Where the lead leaves a small servo it needs sealing, strain relief and protection from sharp bends. The lead is flat: three 1.3 mm wires side by side, 3.9 × 1.3 mm.

It passes through a 1.1 mm end wall in a notch 5.0 × 2.4 mm. The notch is split by the case seam, so the part can be laid in before the case is closed. Outside, 8 mm is free beyond the wall.

Someone will pull on the lead: design for 25 N. Dripping water must stay out. No glue. We build 100,000 servos a year, with one lead each.

Because the seam opens the notch, the part can have a flange on both sides of the wall and needs no other fastening. Each flange is 6.4 × 3.9 mm and 1 mm thick. The neck between them is 5.4 × 2.8 mm, 0.4 mm larger than the notch each way, so closing the case squeezes it onto the lead and seals the wall.

The slot is 1.0 mm high at the outer end for a 1.3 mm lead, and opens slightly inward so that the tool's slide can draw. It must stretch over the lead along its full 8.3 mm. I estimate that it holds 35 N, which a pull test must confirm.

Outside, the nose tapers from 6.0 × 3.4 to 5.2 × 2.4 mm, so the lead bends gradually. It projects 6.2 mm in all. Moulded TPE is soft enough for both the squeeze and the bend.

The part in FreeCAD (millimetres):

```python
"""Grommet. Along x; x = 0 is the end wall's outer face."""

import math
import FreeCAD as App
import Part
from FreeCAD import Vector

WALL = 1.1
DRAFT = 0.5
LEAD_D = 1.3
GROMMET_FLANGE, GROMMET_FLANGE_T = (6.4, 3.9), 1.0
GROMMET_ROOT, GROMMET_TIP, GROMMET_NOSE_L = (6.0, 3.4), (5.2, 2.4), 5.2
GROMMET_NECK, GROMMET_R = (5.4, 2.8), 0.4
LEAD_SQUEEZE = 0.3  # the slot is stretched over the lead along its whole length, and holds a pull of about 35 N
SLOPE = math.tan(math.radians(DRAFT))


def rounded_rectangle(x, size, r):
    """Wire of a rectangle with round corners, across the x axis at x."""
    y, z = size[0] / 2, size[1] / 2
    c = r * (1 - math.sqrt(0.5))  # from the sharp corner's sides to the arc's middle
    arcs = [
        (Vector(x, y, z - r), Vector(x, y - c, z - c), Vector(x, y - r, z)),
        (Vector(x, -y + r, z), Vector(x, -y + c, z - c), Vector(x, -y, z - r)),
        (Vector(x, -y, -z + r), Vector(x, -y + c, -z + c), Vector(x, -y + r, -z)),
        (Vector(x, y - r, -z), Vector(x, y - c, -z + c), Vector(x, y, -z + r)),
    ]
    edges = []
    for i, arc in enumerate(arcs):
        edges.append(Part.Arc(*arc).toShape())
        edges.append(Part.LineSegment(arc[2], arcs[(i + 1) % 4][0]).toShape())
    return Part.Wire(edges)


def rounded_block(x, size, length):
    face = Part.Face(rounded_rectangle(x, size, GROMMET_R))
    return face.extrude(Vector(length, 0, 0))


def lead_way(x0, x1):
    """The slot that grips the flat lead; it opens from x1 toward x0 by the draft."""
    wires = []
    for x in (x0, x1):
        r = (LEAD_D - LEAD_SQUEEZE) / 2 + (x1 - x) * SLOPE
        a, b = Vector(x, LEAD_D, -r), Vector(x, LEAD_D, r)
        c, d = Vector(x, -LEAD_D, r), Vector(x, -LEAD_D, -r)
        wires.append(Part.Wire([
            Part.Arc(a, Vector(x, LEAD_D + r, 0), b).toShape(),
            Part.LineSegment(b, c).toShape(),
            Part.Arc(c, Vector(x, -LEAD_D - r, 0), d).toShape(),
            Part.LineSegment(d, a).toShape(),
        ]))
    return Part.makeLoft(wires, True, True)


nose_x = GROMMET_FLANGE_T + GROMMET_NOSE_L
outer_flange = rounded_block(0, GROMMET_FLANGE, GROMMET_FLANGE_T)
inner_flange = rounded_block(-WALL - GROMMET_FLANGE_T, GROMMET_FLANGE, GROMMET_FLANGE_T)
neck = rounded_block(0, GROMMET_NECK, -WALL)
nose = Part.makeLoft(
    [rounded_rectangle(x, size, GROMMET_R)
     for x, size in ((GROMMET_FLANGE_T, GROMMET_ROOT), (nose_x, GROMMET_TIP))],
    True, True)
grommet = outer_flange.multiFuse([neck, inner_flange, nose])
grommet = grommet.cut(lead_way(-WALL - GROMMET_FLANGE_T, nose_x))

result = grommet
Part.show(result)
```
